The shoulder housing of a robot's arm is open at the front, between its two cheeks. It needs a cover that keeps rubble out and lets the arm's cables in.

Positions are from the shoulder axis and the housing's centre plane, in mm:
- Cheeks: front edges 58 ahead, inner faces 92 apart, each 8 thick. M3 threads in the edges, 41 and 104 below the axis and 50 to each side.
- The cheeks' front top corners lie 27 below the axis.
- Base plate: 114 below.
- The arm's gear turns about the axis between the cheeks, with a radius of 38.8.
- Cable grommet for a 20 mm hole, 72 below and 34 to the right.
- The arm's cables leave upwards, so the housing's top must stay open in the middle.

The cover carries no load and comes off for service. Two a year.

A wall with a short roof closes the front, and that is one bend in 1.5 mm 5052 sheet. Laser-cutting makes the outline and all the holes, so only the bend and the anodising remain.

The wall is 108 mm wide and lies on the cheeks' edges, where four screws reach it from outside. The roof has to go between the cheeks, so it is only 91.4 mm wide, which leaves 0.3 mm at each side. The corners beside the bend are cut away for this.

The roof reaches back to 37 mm ahead of the axis. Its edge is then about 7 mm clear of the gear's teeth, and the middle of the housing stays open for the cables. The wall ends 0.5 mm above the base plate, so the cover never stands on it and the screw holes line up.

The model, in CadQuery:

```python
"""Front cover."""

import cadquery as cq

SHOULDER_AT = (-124, 362)
CLEARANCE = {2.5: 2.9, 3: 3.4, 4: 4.5, 5: 5.5, 6: 6.6}


def grid(xs, ys):
    return [(x, y) for x in xs for y in ys]


WALL_TOP = 202
PANEL_T = 3
SHEET_R = 2
DECK_Z = WALL_TOP + PANEL_T
LARGE_HOLE = 20
POST_H = 38
PLATFORM_T = 5
PLATFORM_Z = DECK_Z + POST_H + PLATFORM_T
CHEEK_Z = 46
CHEEK_T = 8
CHEEK_X = (-82, 58)
CHEEK_TOP = (-14, -27)
CHEEK_LOW = PLATFORM_Z - SHOULDER_AT[1]
COVER_HEIGHTS = (-104, -41)
COVER_T = 1.5
COVER_EAR = 6

COVER_W = 2 * CHEEK_Z - 0.6
FRONT_FACE = CHEEK_X[1] + COVER_T
COVER_SCREWS = grid(COVER_HEIGHTS, (-CHEEK_Z - CHEEK_T / 2, CHEEK_Z + CHEEK_T / 2))
COVER_HOLE = (-72, 34)  # the arm's cables enter the housing here, and leave it through the open top

low = CHEEK_LOW + 0.5
top = CHEEK_TOP[1]
roof_end = CHEEK_X[1] + COVER_T / 2 - 22
outer = (FRONT_FACE, top)
inner = (CHEEK_X[1], top - COVER_T)

# Bent sheet
cover = (
    cq.Workplane("XY")
    .polyline([(FRONT_FACE, low), outer, (roof_end, top), (roof_end, inner[1]), inner, (inner[0], low)])
    .close()
    .extrude(CHEEK_Z + CHEEK_T, both=True)
)
cover = cover.edges("|Z").edges(cq.selectors.NearestToPointSelector((*inner, 0))).fillet(SHEET_R)
cover = cover.edges("|Z").edges(cq.selectors.NearestToPointSelector((*outer, 0))).fillet(SHEET_R + COVER_T)

# Notches at both ends of the roof
notches = (
    cq.Workplane("XY", origin=(FRONT_FACE, top - COVER_T / 2 - COVER_EAR, 0))
    .pushPoints([(0, 0, side * (COVER_W / 2 + CHEEK_T)) for side in (-1, 1)])
    .box(100, 2 * COVER_EAR, 2 * CHEEK_T, centered=(True, False, True))
)
cover = cover.cut(notches)

# Screw holes and cable opening
result = (
    cover.copyWorkplane(cq.Workplane("YZ", origin=(FRONT_FACE, 0, 0)))
    .pushPoints(COVER_SCREWS)
    .hole(CLEARANCE[3], COVER_T)
    .copyWorkplane(cq.Workplane("YZ", origin=(FRONT_FACE, 0, 0)))
    .pushPoints([COVER_HOLE])
    .hole(LARGE_HOLE, COVER_T)
)
```
